The upper housing of a robot floor mop links its carrying handle to the chassis. In mm from the floor under the middle, nose toward −y: nine 2.9 screws come up from the chassis at (0, −147) and (±20, 103), repeated every 120°, from seats at z 68 where y is positive and z 85 elsewhere; the deck, whose edge reaches 137.7 at the corners and 94.2 at the flanks, presses a 2 thick foam gasket to 1.4 above z 100 and takes 2.2 screws from below at (±60, 86), every 120°; and a side band with a 2 thick wall ends under the skirt at z 76, dropping to 65.3 at the corners and to 60.5 at the middle of the rear. The handle folds round the rear with its underside at z 79.7 and turns on 3.95 pins along x at y −19.5, z 94, each loaded with 32.5 N at x ±109; 4 mm stop pins lie 10.5 behind them, and the raised handle can load these about as much. A 4 × 1.5 O-ring round each pivot pin, sunk in the shell's side, gives the handle its friction. The main switch, a KCD11 rocker under a silicone splash cap, snaps into an 8.6 × 13.6 hole at (−141.5, 53), under the folded handle, in a floor 2 thick with its top at z 72.9. Water gets spilt on it, and 20,000 are made a year.

The handle's pins are the hard point. Each is loaded outside the shell, so I hold it in two places: the cheek with a 2.4 mm web behind it, and a 3 mm web further in. The lever doubles 32.5 N to about 65 N at the outer place, which is 6 MPa on 2.6 mm of ABS. That is low enough to leave out metal bushes. The same webs hold the stop pins. The pivot holes are 4.2 mm, and slides from both sides form them together with those of the stop pins.

The shell is moulded in ABS, 2.3 mm thick. A ledge at z 79.4 lies under the folded handle. A flange 12 mm wide at z 100 carries the gasket and the deck's screws, so no screw shows from above. The nine posts are cored to 2.3 mm for tapping screws.

Eight thin ribs reach 16 mm below the skirt with bevelled tips, and lead the shell into the band when it is lowered.

CAD program (FreeCAD, mm):

```python
"""Top shell."""

import math
from math import cos, radians, sin, tan

import FreeCAD as App
import Part
from FreeCAD import Vector

TIP, TIP_R, FLANK, FLANK_R, CREASE_R = 171, 72, 124, 750, 14
SEAM = (138, 58, 94.5, 780, 10)  # the deck's edge: tip, its radius, flank, its radius, crease radius
BAND_Z = 35.4
DIP_Z = 65.3
SKIRT_Z = 76
LEDGE_Z = 79.4
SHOULDER_Z = 88.5
SEAM_Z = 106.2
SIDE_LEAN = 1.75
SHOULDER_R = 4
CROWN = 0.7
DIP_FROM, DIP_TO, DIP_BULGE = 92, 111, 2.6  # the skirt's drop at a corner, along the flank
NOTCH_Z, NOTCH_LIP_Z, NOTCH_W, NOTCH_LIP_W, NOTCH_Y = 60.5, 66, 95, 64, 111  # finger notch under the handle
WALL = 2.3
BAND_WALL = 2
THIN = 2
RIB = 1.4
DRAFT = 0.6
THIRDS = (0, 120, 240)
DECK_Z = 110.4
FLANGE_Z, FLANGE_W = 100, 12  # the top shell's flange that carries the deck
PIVOT_Y = -19.5
PIVOT_Z = 94
CHEEK_X = 107
ARM_END = 7.5
HEEL_R = 8
RIM_W = 2.2
HANDLE_GAP = 0.5
PIN_X = 96.5
FRICTION_D = 6.4
FRICTION_L = 1.6
STOP_R = 10.5
STOP_BORE = 3.95
PIN_BORE = 4.2
SWITCH_AT, SWITCH_POCKET, SWITCH_HOLE, SWITCH_Z = (-141.5, 53), (13, 18.5), (8.6, 13.6), 72.9  # main switch, under the handle
PILOT = 2.3
BOSS = 6.4
SMALL_CLEAR = 2.5
TOWER_CORNER = 147
TOWER_FLANK = 103
TOWER_ALONG = 20
TOWER_LOW = 68
TOWER_HIGH = 85
DECK_SCREW = (60, 86)
GUIDE_L, GUIDE_LEAD = 16, 5  # the ribs that lead the shell into the band: their reach below the skirt, and roughly the height of their bevel

ORIGIN, UP = Vector(0, 0, 0), Vector(0, 0, 1)


def turned(point, angle):
    return App.Rotation(UP, angle).multVec(point)


def plan(tip, tip_r, flank, flank_r, crease_r, z):
    """The rounded triangle: three corner arcs, three flank arcs and six soft creases."""
    out = Vector(cos(radians(30)), -sin(radians(30)), 0)
    a, b, ra, rb = Vector(0, tip_r - tip, 0), out * (flank - flank_r), tip_r - crease_r, flank_r - crease_r
    way, span = (a - b).normalize(), (a - b).Length
    along = (rb * rb - ra * ra + span * span) / (2 * span)
    c = b + way * along + Vector(way.y, -way.x, 0) * math.sqrt(rb * rb - along * along)
    u, v = (c - a).normalize(), (c - b).normalize()
    right = [c + w * crease_r for w in (u, (u + v).normalize(), v)]
    left = [Vector(-p.x, p.y, 0) for p in right]
    arcs = [
        (left[0], Vector(0, -tip, 0), right[0]),
        right,
        (right[2], out * flank, turned(left[2], 120)),
        [turned(p, 120) for p in left[::-1]],
    ]
    return Part.Wire([Part.Arc(*[turned(p, turn) + Vector(0, 0, z) for p in arc]).toShape() for turn in THIRDS for arc in arcs])


def within(ring, inset):
    return [size - inset for size in ring]


def lean(z):
    """How far the side wall lies inside the widest line at this height."""
    return (z - BAND_Z) * tan(radians(SIDE_LEAN))


def side(inset, z):
    return plan(*within((TIP, TIP_R, FLANK, FLANK_R, CREASE_R), inset), z)


def side_body(*rows):
    """A body through rows (z, inset) of the side outline."""
    return Part.makeLoft([side(inset, z) for z, inset in rows], True, True)


def seam_body(*rows):
    """A body through rows (z, inset) of the deck's outline."""
    return Part.makeLoft([plan(*within(SEAM[:4], inset), SEAM[4], z) for z, inset in rows], True, True)


def skin(depth=0):
    """Skirt and crowned shoulder as one body; with a depth, the body that lies so far under its faces."""
    foot, edge_z = NOTCH_Z - 5 - depth, SHOULDER_Z - 0.55 * depth
    edge = within((TIP, TIP_R, FLANK, FLANK_R, CREASE_R), lean(edge_z) + depth)
    top_z = SEAM_Z - 1.19 * depth
    middle = plan(*[(a + b) / 2 for a, b in zip(edge, SEAM)], (edge_z + top_z) / 2 + CROWN)
    skirt = side_body((foot, lean(foot) + depth), (edge_z, lean(edge_z) + depth))
    shoulder = Part.makeLoft([plan(*edge, edge_z), middle, plan(*SEAM, top_z)], True, False, False, 8)
    faces = sorted(skirt.Faces, key=lambda f: f.CenterOfMass.z)[:-1] + sorted(shoulder.Faces, key=lambda f: f.CenterOfMass.z)[1:]
    sewn = Part.Compound(faces)
    sewn.sewShape()
    body = Part.Solid(sewn.Shells[0])
    return body.makeFillet(SHOULDER_R - depth, [e for e in body.Edges if abs(e.CenterOfMass.z - edge_z) < 0.01])


def both(half):
    """A symmetric polygon from its right half."""
    return [*half, *[(-x, y) for x, y in half[::-1]]]


def round_corner(before, at, after, radius):
    """The start, middle and end of the arc that rounds a corner."""
    u, v = (at - before).normalize(), (after - at).normalize()
    half = u.getAngle(v) / 2
    leg = radius * tan(half)
    return at - u * leg, at + (v - u).normalize() * (radius / cos(half) - radius), at + v * leg


def outline(parts):
    """A closed wire through single points (p,) and arcs (start, middle, end), joined by lines."""
    edges = []
    for part, after in zip(parts, parts[1:] + parts[:1]):
        if len(part) == 3:
            edges.append(Part.Arc(*part).toShape())
        edges.append(Part.makeLine(part[-1], after[0]))
    return Part.Wire(edges)


def oblong(w, h, x=0, y=0):
    return [(x + w / 2, y - h / 2), (x + w / 2, y + h / 2), (x - w / 2, y + h / 2), (x - w / 2, y - h / 2)]


def rounded(w, h, x, y, radius, inset=0, z=0):
    """A rectangle, set in by inset, with round corners."""
    points = [Vector(px, py, z) for px, py in oblong(w - 2 * inset, h - 2 * inset, x, y)]
    return outline([round_corner(points[i - 1], points[i], points[(i + 1) % 4], radius - inset) for i in range(4)])


def across(wire, half):
    """An outline drawn in (y, z), run along x to both sides."""
    return Part.Face(wire).translated(Vector(-half, 0, 0)).extrude(Vector(2 * half, 0, 0))


def slab(x0, x1, y0, y1, z0, z1):
    return Part.makeBox(x1 - x0, y1 - y0, z1 - z0, Vector(x0, y0, z0))


def post(d, root, end, at=(0, 0), draft=DRAFT):
    """A round post or core pin, d across at its free end and drafted toward its root."""
    base, way, length = Vector(at[0], at[1], root), Vector(0, 0, math.copysign(1, end - root)), abs(end - root)
    if draft:
        return Part.makeCone(d / 2 + length * tan(radians(draft)), d / 2, length, base, way)
    return Part.makeCylinder(d / 2, length, base, way)


def bore(d, z0, z1, at=(0, 0)):
    return post(d, z0, z1, at, 0)


def pilot(d, mouth, floor, at=(0, 0)):
    """A cored hole for a tapping screw: d across 4 under its mouth, and drafted."""
    way = math.copysign(1, mouth - floor)
    return post(d - 2 * (abs(mouth - floor) - 4) * tan(radians(DRAFT)), mouth + way, floor, at)


def cross_bore(d, x0, x1, y, z):
    return Part.makeCylinder(d / 2, abs(x1 - x0), Vector(x0, y, z), Vector(math.copysign(1, x1 - x0), 0, 0))


def web(w, h, root, end, at=(0, 0)):
    """A drafted rib, w by h at its free end."""
    grow = 2 * abs(end - root) * tan(radians(DRAFT))
    wires = []
    for z, g in sorted([(root, grow), (end, 0)]):
        points = [Vector(x, y, z) for x, y in oblong(w + g, h + g, *at)]
        wires.append(Part.makePolygon(points + points[:1]))
    return Part.makeLoft(wires, True, True)


def spun(point, angle):
    x, y = point
    return (x * cos(radians(angle)) - y * sin(radians(angle)), x * sin(radians(angle)) + y * cos(radians(angle)))


def thrice(points):
    return [spun(p, turn) for turn in THIRDS for p in points]


def under_skirt(reach=200):
    """All that lies under the skirt's edge along each flank: the band's share of the side."""
    bodies, low, top = [], BAND_Z - 20, SKIRT_Z
    start, end = Vector(DIP_FROM, reach, top), Vector(DIP_TO, reach, DIP_Z)
    chord = end - start
    dip = (start, (start + end) * 0.5 + Vector(-chord.z, 0, chord.x).normalize() * DIP_BULGE, end)
    for turn in THIRDS:
        half = [dip, (Vector(DIP_TO, reach, low),)]
        if not turn:
            points = [Vector(x, reach, z) for x, z in ((0, NOTCH_Z), (NOTCH_LIP_W / 2 + 3, NOTCH_Z), (NOTCH_W / 2, top), (DIP_FROM, top))]
            half = [round_corner(*points[:3], 5), round_corner(*points[1:], 5)] + half
        mirrored = [tuple(Vector(-p.x, p.y, p.z) for p in part[::-1]) for part in half[::-1]]
        share = Part.Face(outline(half + mirrored)).extrude(Vector(0, 80 - reach, 0))
        bodies.append(share.rotated(ORIGIN, UP, turn))
    corners = slab(-reach, reach, -reach, reach, low - 1, DIP_Z).cut(slab(-NOTCH_W, NOTCH_W, 90, reach + 1, low - 2, top))
    return corners.fuse(bodies).removeSplitter()


def bow(inset, floor, lean_out):
    """The room of the handle: outside the deck's rim, above the ledge, and behind the two cheeks. inset makes it smaller."""
    high, end = SEAM_Z + 4, ARM_END + HANDLE_GAP - inset
    top, corner, far = Vector(0, PIVOT_Y - end - 0.3, high), Vector(0, PIVOT_Y - end, floor), Vector(0, TIP, floor)
    heel = round_corner(top, corner, far, HEEL_R - inset + HANDLE_GAP)
    room = across(outline([(top,), heel, (far,), (Vector(0, TIP, high),)]), TIP)
    room = room.cut(seam_body((floor - 1, -RIM_W - inset - lean_out), (high + 1, -RIM_W - inset)))
    return room.cut(web(2 * (CHEEK_X + inset - HANDLE_GAP), 80, floor - 1, high + 1))


def notch(grow=0):
    """The finger notch under the middle of the handle."""
    rows = [(NOTCH_LIP_Z, NOTCH_LIP_W - 4, FLANK - 4), (LEDGE_Z + 2, NOTCH_W - 8, NOTCH_Y)]
    return Part.makeLoft([rounded(w, 40, 0, y + 20, 4, -grow, z - grow) for z, w, y in rows], True, True)


def switch_pocket(grow=0):
    rows = [(SWITCH_Z - grow * 0.87, -grow * 0.75), (LEDGE_Z + 1, -grow * 0.75 - 0.15)]
    return Part.makeLoft([rounded(*SWITCH_POCKET, *SWITCH_AT, 2, inset, z) for z, inset in rows], True, True)


def top_room(depth):
    """The top shell's inside, so far under its outer faces."""
    socket = seam_body((FLANGE_Z - depth * THIN / WALL, -depth - 0.1), (DECK_Z, -depth - 0.3))
    return skin(depth).cut(bow(-depth, LEDGE_Z - depth, 0.4)).cut([notch(depth), switch_pocket(depth)]).cut(socket)


def pivot_bores(d, x0, x1, behind=0):
    return [cross_bore(d, way * x0, way * x1, PIVOT_Y + behind, PIVOT_Z) for way in (1, -1)]


def on_flank(shape, along, turn=0):
    """Place a shape on the widest line of a flank, +y outward."""
    placed = shape.translated(Vector(0, FLANK, 0))
    placed = placed.rotated(Vector(0, FLANK - FLANK_R, 0), UP, math.degrees(math.asin(along / FLANK_R)))
    return placed.rotated(ORIGIN, UP, turn)


TOWERS = [(x, y, TOWER_LOW if y > 0 else TOWER_HIGH) for x, y in thrice([(0, -TOWER_CORNER), (TOWER_ALONG, TOWER_FLANK), (-TOWER_ALONG, TOWER_FLANK)])]
DECK_SCREWS = thrice(both([DECK_SCREW]))

shell = skin()
shell = shell.cut(under_skirt())
shell = shell.cut(bow(0, LEDGE_Z, 0.4))
shell = shell.cut([notch(), switch_pocket()])
shell = shell.cut(seam_body((FLANGE_Z, -0.05), (DECK_Z, -0.25)))
shell = shell.cut(top_room(WALL))
shell = shell.cut(seam_body((FLANGE_Z - 3, FLANGE_W), (FLANGE_Z + 1, FLANGE_W - 0.1)))

# screw posts, ribs that back the band, and two webs for the handle's pins on each side
roofs = [LEDGE_Z - 1 if z == TOWER_LOW else FLANGE_Z for _, _, z in TOWERS]
posts = [post(BOSS, roof + 3 * (z == TOWER_HIGH), z, (x, y)) for (x, y, z), roof in zip(TOWERS, roofs)]
ribs = ((70, 0, 0), (-70, 0, 0), (-70, 120, 0), (70, 240, 0), (80, 120, 1), (-80, 240, 1), (0, 120, 1), (0, 240, 1))
face, foot = -lean(SKIRT_Z) - BAND_WALL - 0.2, SKIRT_Z - GUIDE_L
bevel = [Vector(0, face - 2.5, foot - 0.5), Vector(0, face + 1, foot - 0.5), Vector(0, face + 1, foot + GUIDE_LEAD + 1.5)]
lead_in = across(Part.makePolygon(bevel + bevel[:1]), 2)
for along, turn, front in ribs:
    roof = SHOULDER_Z + 4 if front else LEDGE_Z - 1
    posts.append(on_flank(web(RIB - 0.2, 4, roof, foot, (0, face - 2)).cut(lead_in), along, turn))
deck_room = seam_body((FLANGE_Z - 1, -1), (DECK_Z, -1))
for way in (1, -1):
    at = (way * (CHEEK_X - HANDLE_GAP - WALL - 0.7), PIVOT_Y + STOP_R / 2)
    posts.append(web(2.4, 9 + STOP_R, SEAM_Z, PIVOT_Z - 4.5, at).cut(deck_room))
core = skin(WALL / 2)
shell = shell.fuse([core.common(p) for p in posts])
shell = shell.fuse([web(3, 9 + STOP_R, FLANGE_Z - 1, PIVOT_Z - 4.5, (way * (PIN_X + 1.55), PIVOT_Y + STOP_R / 2)) for way in (1, -1)])
shell = shell.removeSplitter()

shell = shell.cut([pilot(PILOT, z, roof - (1.3 if z == TOWER_LOW else 2.3), (x, y)) for (x, y, z), roof in zip(TOWERS, roofs)])
shell = shell.cut([bore(SMALL_CLEAR, FLANGE_Z - 3, FLANGE_Z + 1, at) for at in DECK_SCREWS])
shell = shell.cut(pivot_bores(PIN_BORE, PIN_X - 1, CHEEK_X + 1))
shell = shell.cut(pivot_bores(FRICTION_D, CHEEK_X - HANDLE_GAP - FRICTION_L, CHEEK_X + 1))
shell = shell.cut(pivot_bores(STOP_BORE, PIN_X - 1, CHEEK_X + 1, STOP_R))
shell = shell.cut(web(*SWITCH_HOLE, SWITCH_Z + 1, SWITCH_Z - 3, SWITCH_AT))

result = shell
Part.show(result)
```
